The needle platform of a wafer probe station stands on a yoke, which two cams lift by 5 mm through rollers. This part joins the left roller to the yoke's left side and at worst carries the whole 200 N lifting load. Positions are ahead of the guide posts' centreline and above the yoke's underside, which lands on the base. The yoke has M4 threads 15.5 mm ahead and behind, at heights of 9 and 33 mm. The roller, 16 mm across, turns on an M5 screw on the inner side, 42.9 mm ahead and 82 mm up. A 12 mm shaft, which turns but doesn't rise, crosses 36 mm ahead and 60 mm up. An M10x1 spring plunger, 12 mm ahead and 75 mm up, points inward to stop the platform's descent. The column's wall stands 5.5 mm outside the yoke and has an upright slot, through which the plunger passes. Sixty are needed a year.

Plate and screw heads must fit into the 5.5 mm between yoke and column wall. A flat plate of 5 mm leaves 0.5 mm of running clearance, so the four M4 screws are countersunk: any head standing proud by more than that would rub.

The roller sits ahead of the shaft and the yoke behind it. The plate therefore rises 8 mm behind the shaft and reaches forward over it with 6 mm to spare. That arm is 18 mm high. At its root 200 N x 20.9 mm / 270 mm³ gives about 15 MPa, which is little for mild steel.

Steel also lets the roller's M5 and the plunger's M10x1 threads be cut straight into 5 mm of plate, without inserts. The outline is laser cut, the holes are drilled and tapped in a jig, and the part is blackened. Its lower edge stays 2 mm above the yoke's underside, so that the yoke lands on the base and the cheek doesn't.

The part in OpenSCAD (millimetres):

```openscad
// Left cheek.

$fn = 96;
eps = 0.01;

BUSH_L = 42;
SHAFT_Y = -36;
SHAFT_Z = 60;
LEVER_SWING = 40;
CAM_THROW = 7.3;
CAM_R = 16.5;
LIFT = 2 * CAM_THROW * sin(LEVER_SWING / 2);
ROLLER_D = 16;
ROLLER = [SHAFT_Y - CAM_THROW * cos(LEVER_SWING / 2), SHAFT_Z - LIFT / 2 + CAM_R + ROLLER_D / 2];
LIFT_H = BUSH_L;
CHEEK_T = 5;
CHEEK_HALF = 22;
CHEEK_SCREWS = [for (y = [-15.5, 15.5], z = [9, 33]) [y, z]];
SLIDE_Z = [LIFT_H, 107];
WORK_HEIGHT = 36;
INDEX_PIN = [5, 5.5];
DOWN_STOP = WORK_HEIGHT - 0.5;
DOWN_STOP_AT = [-12, SLIDE_Z[0] + DOWN_STOP - INDEX_PIN[0] / 2];  // the plunger rides on the cheek, so that the cams' lift only adds to the height at which it stops the platform

SCREW_D = 4;
SCREW_CLEAR = 4.5;
ROLLER_SCREW_D = 5;

function unit(v) = v / norm(v);

// The arc that rounds corner p between its neighbours a and b.
function corner_arc(a, p, b, r) =
    let (
        u = unit(a - p),
        v = unit(b - p),
        half = acos(u * v) / 2,
        centre = p + unit(u + v) * r / sin(half),
        start = p + u * r / tan(half) - centre,
        from = atan2(start[1], start[0]),
        turn = sign(u[1] * v[0] - u[0] * v[1]) * (180 - 2 * half),
        n = ceil($fn * abs(turn) / 360)
    )
    [for (i = [0:n]) centre + r * [cos(from + turn * i / n), sin(from + turn * i / n)]];

// An outline whose corners are [u, v, radius].
module profile(corners) {
    n = len(corners);
    xy = [for (c = corners) [c[0], c[1]]];
    polygon([
        for (i = [0:n - 1])
            each corner_arc(xy[(i + n - 1) % n], xy[i], xy[(i + 1) % n], corners[i][2])
    ]);
}

// Holes through the cheek.
module drilled(points, d) {
    for (p = points)
        translate([p[0], p[1], -eps])
            cylinder(d = d, h = CHEEK_T + 2 * eps);
}

// Clearance holes with 90 degree countersinks in the outer face.
module countersunk(points, d, clear) {
    drilled(points, clear);
    for (p = points)
        translate([p[0], p[1], -eps])
            cylinder(r1 = 1.12 * d + eps, r2 = d / 2, h = 0.62 * d + eps);
}

// Drawn in y, z, with the outer face at the bottom.
module cheek() {
    roller_y = ROLLER[0];
    roller_z = ROLLER[1];
    over = SHAFT_Z + 12;
    difference() {
        linear_extrude(CHEEK_T)
            profile([
                [-CHEEK_HALF, 2, 2],
                [CHEEK_HALF, 2, 2],
                [CHEEK_HALF, LIFT_H, 5],
                [-5, roller_z + 8, 5],
                [roller_y - 8, roller_z + 8, 5],
                [roller_y - 8, over, 5],
                [-CHEEK_HALF, over, 5]
            ]);
        countersunk(CHEEK_SCREWS, SCREW_D, SCREW_CLEAR);
        drilled([ROLLER], ROLLER_SCREW_D);
        drilled([DOWN_STOP_AT], 10);
    }
}

translate([-CHEEK_T, 0, 0])
    rotate([90, 0, 90])
        cheek();
```
